The latch of a clamp lid jar needs a link between its lever and the lid. Measure from the lever's link pivot with the jar shut: x outward, z up, y along the pivot.

At the bottom, the lever has two coils of 1.85 mm inside radius, from y ±7.6 to ±12.65. Their axis is at z -0.65, as the pull seats the link at the top of the coils. The link turns in them and must pass outside the lever's arms, which lie within the same ±12.65.

At the top, it hangs over the lid's wire nose: two 2.3 mm strands at y ±9, top face at x 2.3, z 32.5. The nose climbs just beyond that point. The user lifts the link off and lays it back on.

The lid's flange is 47.7 mm in radius about an axis at x -47.9. The pull is 80 N shut and 300 N at its peak. The link's length sets how hard the lid's seal is squeezed. It gets wet daily. Quantity: 200,000 a year.

An inverted U of wire does the whole job: a bar over the nose, two legs, and ends turned inward as pins. Its legs must spring apart to enter the coils, so it is 2.3 mm stainless spring wire (301), bent on a CNC former.

From pin centre to bar centre it measures 33.7 mm, which lays the bar on the nose's top face. This length sets the squeeze, so it is gauged to 0.3 mm.

The legs stand at y ±14.3, 0.5 mm outside the coils, and have a slight knee, 1 mm outward. The pins run in to y ±6.3, 1.3 mm past the coils' inner ends. They are formed tipping 6° upward, so that they pull on the coils and stay in.

The nose's strands press 5.3 mm inside the legs. At the peak the bar sees 150 x 5.3 / 1.19 = 670 MPa, which spring wire takes without setting.

The model, in FreeCAD:

```python
"""Catch loop, drawn as it sits in the shut latch: its pins are level here, but are formed tipping 6 degrees upward."""

import math

import FreeCAD as App
import Part
from FreeCAD import Vector

GASKET_T = 3
SQUEEZE = 0.5  # the rim's ridge sinks this far into it under the wires' 150 N
RIM_Z = 108
NECK_Z = 95.5
BAND_H = 7
WIRE, CURL = 2.3, 3  # diameter; eyes, hooks and coils
BEND = 3.5  # corners: one wire diameter inside, for spring wire
END_CHAMFER = 0.3
ROOM = 0.5  # between wires that pass each other
SEATED = WIRE + 0.05  # from a pin's centre to the wire that it bears on
EYE_X, EYE_Y, EYE_RISE = 54.5, 8, 1.2  # centre of each wire eye on the jar, in which the lever pivots
ARM = 13.3
ARM_LEAN = math.radians(18.5)  # shut, the coils rest on the jar, past dead centre
LOOP_X, KNEE, KNEE_H = 50.2, 1, 11
LOOP_PIN = 8
ACROSS, UP = Vector(0, 1, 0), Vector(0, 0, 1)
LID_Z = RIM_Z + GASKET_T - SQUEEZE
BAND_Z = LID_Z + BAND_H
ARM_Y = EYE_Y + BEND  # the jar's eyes bear on the straight part of the lever's pivot pins
LOOP_Y = ARM_Y + WIRE + ROOM
PIVOT = Vector(EYE_X, 0, NECK_Z + EYE_RISE) + Vector(1, 0, 1).normalize() * (CURL - SEATED)
LEANING_ARM = Vector(
    -CURL * math.cos(ARM_LEAN) - ARM * math.sin(ARM_LEAN),
    0,
    CURL * math.sin(ARM_LEAN) - ARM * math.cos(ARM_LEAN),
)
LOOP_PIVOT = PIVOT + LEANING_ARM + UP * (CURL - SEATED)
LOOP_TOP = Vector(LOOP_X, 0, BAND_Z + WIRE) - LOOP_PIVOT


def catch_loop_path():
    """On each side a pin for the lever's coil and a leg with a slight knee; the bar over the nose in its middle."""
    knee = Vector(LOOP_TOP).normalize() * KNEE_H + Vector(KNEE, LOOP_Y, 0)
    side = [ACROSS * (LOOP_Y - LOOP_PIN), ACROSS * LOOP_Y, knee, LOOP_TOP + ACROSS * LOOP_Y]
    points = side + [Vector(p.x, -p.y, p.z) for p in reversed(side)]

    edges = []
    start = points[0]
    for before, corner, after in zip(points, points[1:], points[2:]):
        along = (corner - before).normalize()
        onward = (after - corner).normalize()
        half = along.getAngle(onward) / 2
        setback = BEND * math.tan(half)
        bend_start = corner - along * setback
        bend_middle = corner + (onward - along).normalize() * (BEND / math.cos(half) - BEND)
        bend_end = corner + onward * setback
        edges.append(Part.LineSegment(start, bend_start).toShape())
        edges.append(Part.Arc(bend_start, bend_middle, bend_end).toShape())
        start = bend_end
    edges.append(Part.LineSegment(start, points[-1]).toShape())
    return Part.Wire(edges)


path = catch_loop_path()

profile = Part.Wire(Part.makeCircle(WIRE / 2, ACROSS * (LOOP_Y - LOOP_PIN), ACROSS))
wire = path.makePipeShell([profile], True, False)
end_edges = [edge for face in wire.Faces if isinstance(face.Surface, Part.Plane) for edge in face.Edges]
wire = wire.makeChamfer(END_CHAMFER, end_edges)

result = wire
Part.show(result)
```
